Design the structural layer of the top deck of a floating laboratory platform; a 4 mm cover lies flat on it. Positions are from the platform's axis. Three legs at 60°, 180° and 300° carry it, each with two M4 screws at radii 88 and 101 mm and a lip at 109.5 mm. M3 threads are wanted beside each leg at those radii or close to them (84 and 101 mm, 15.5 mm to each side), at radius 71 mm midway between legs (7.5 mm to each side), at (±15.5, ±15.5), and at (23, 34), (−18, 35) and (65, 41). A 10 W computer hangs below on M2.5 screws at x −70.5 and −21.5, y −18.7 and 39.3. It is 17.6 mm deep with its fan, and an air bottle's shoulder lies 32 mm under the deck there. The experiment on top weighs 0.5 kg. Two are needed yearly.

Three legs suggest a triangle: the sides run 82 mm from the axis, and the corners are cut at 109 mm to sit inside the legs' lips. The plate is 7 mm thick, enough for 4 mm M3 inserts and for M4 heads sunk flush, so that the cover lies flat.

The computer hangs on four 7.5 mm bosses, 8 mm long, with M2.5 inserts. Of the 32 mm above the bottle, 8 + 17.6 mm are used and about 6 mm remain under the fan. The 8 mm also let air pass over the board.

That warmth decides the material: PETG keeps its stiffness at temperatures where PLA softens. I print the plate top face down, so the bosses stand up and need no support. Six slots, 21 × 12 mm at radius 60 mm, pass through it.

The model, in CadQuery:

```python
"""Deck."""

import math
import cadquery as cq

CLEAR = {2.5: 2.9, 3: 3.4, 4: 4.5, 5: 5.5, 6: 6.6}
INSERT_M25 = (3.5, 4)
INSERT_M3 = (4, 4)
LEG_ANGLES = (60, 180, 300)
LEG_DECK_SCREWS = (88, 101)
DECK_UNDER = 176
DECK_SEAM = 183
DECK_SIDE = 82
DECK_CORNER = 109
DECK_ROUND = 22
DECK_SLOT_R, DECK_SLOT = 60, (21, 12)
DECK_PAIR_R, DECK_PAIR_Y = 71, 7.5
DECK_CORNER_R, DECK_CORNER_Y = (84, 101), 15.5
DECK_INNER_SCREWS = [(23, 34), (-18, 35), (65, 41)]
DECK_TIE_SLOTS = (-38, 0, 38)
COMPUTER_X = -46
COMPUTER_DROP = 8
COMPUTER_BOSS_D = 7.5
COMPUTER_HOLES = [(x, y) for x in (-24.5, 24.5) for y in (-18.7, 39.3)]
MOUNT_SCREW = 15.5
EDGE_CLAMP_ANGLE = 240
DECK_THICK = DECK_SEAM - DECK_UNDER


def turn(point, angle):
    """A point of the plan, turned about z."""
    c, s = math.cos(math.radians(angle)), math.sin(math.radians(angle))
    return (point[0] * c - point[1] * s, point[0] * s + point[1] * c)


LEG_TOP_HOLES = [turn((r, 0), a) for a in LEG_ANGLES for r in LEG_DECK_SCREWS]
DECK_CORNER_HOLES = [turn((r, y), a) for a in LEG_ANGLES for r in DECK_CORNER_R for y in (-DECK_CORNER_Y, DECK_CORNER_Y)]
DECK_PAIR_HOLES = [turn((DECK_PAIR_R, y), a + 60) for a in LEG_ANGLES for y in (-DECK_PAIR_Y, DECK_PAIR_Y)]
COVER_SCREWS = [*[turn(p, a) for a in (60, 300) for p in ((DECK_CORNER_R[0], DECK_CORNER_Y), (DECK_CORNER_R[1], -DECK_CORNER_Y))], *DECK_INNER_SCREWS]
CAMERA_FOOT_HOLES = [(-DECK_CORNER_R[1], y) for y in (-DECK_CORNER_Y, DECK_CORNER_Y)]
EDGE_CLAMP_HOLES = [turn((DECK_PAIR_R, y), EDGE_CLAMP_ANGLE) for y in (-DECK_PAIR_Y, DECK_PAIR_Y)]
MOUNT_HOLES = [(x, y) for x in (-MOUNT_SCREW, MOUNT_SCREW) for y in (-MOUNT_SCREW, MOUNT_SCREW)]
DECK_INSERTS = [*COVER_SCREWS, *CAMERA_FOOT_HOLES, *EDGE_CLAMP_HOLES, *MOUNT_HOLES]
COMPUTER_BOSSES = [(COMPUTER_X + x, y) for x, y in COMPUTER_HOLES]


def deck_outline():
    half_w = (DECK_SIDE - DECK_CORNER / 2) / math.sin(math.radians(60))
    return [turn((DECK_CORNER, y), a) for a in LEG_ANGLES for y in (-half_w, half_w)]


def spare_deck_holes():
    return [p for p in (*DECK_CORNER_HOLES, *DECK_PAIR_HOLES) if all(math.dist(p, q) > 1 for q in DECK_INSERTS)]


deck = (
    cq.Workplane("XY", origin=(0, 0, DECK_UNDER))
    .polyline(deck_outline())
    .close()
    .extrude(DECK_THICK)
    .edges("|Z")
    .fillet(DECK_ROUND)
    .faces(">Z")
    .edges()
    .chamfer(0.4)
)

deck = (
    deck.copyWorkplane(cq.Workplane("XY", origin=(0, 0, DECK_UNDER - COMPUTER_DROP)))
    .pushPoints(COMPUTER_BOSSES)
    .circle(COMPUTER_BOSS_D / 2)
    .extrude(COMPUTER_DROP)
    .pushPoints(COMPUTER_BOSSES)
    .circle(INSERT_M25[0] / 2)
    .cutBlind(INSERT_M25[1] + 2)
)

deck = (
    deck.copyWorkplane(cq.Workplane("XY", origin=(0, 0, DECK_SEAM)))
    .polarArray(DECK_SLOT_R, 0, 360, 6)
    .slot2D(*DECK_SLOT, angle=90)
    .cutBlind(-DECK_THICK)
    .pushPoints(LEG_TOP_HOLES)
    .cskHole(CLEAR[4], 8.96, 90, depth=DECK_THICK)
    .pushPoints([*DECK_INSERTS, *spare_deck_holes()])
    .hole(INSERT_M3[0], depth=DECK_THICK)
)

tie_slots = (
    cq.Workplane("XY", origin=(0, 0, DECK_UNDER + 3.5))
    .pushPoints([(DECK_SIDE, y) for y in DECK_TIE_SLOTS])
    .box(6, 12, 2.6)
)
for a in LEG_ANGLES:
    deck = deck.cut(tie_slots.rotate((0, 0, 0), (0, 0, 1), a + 60))

result = deck
```
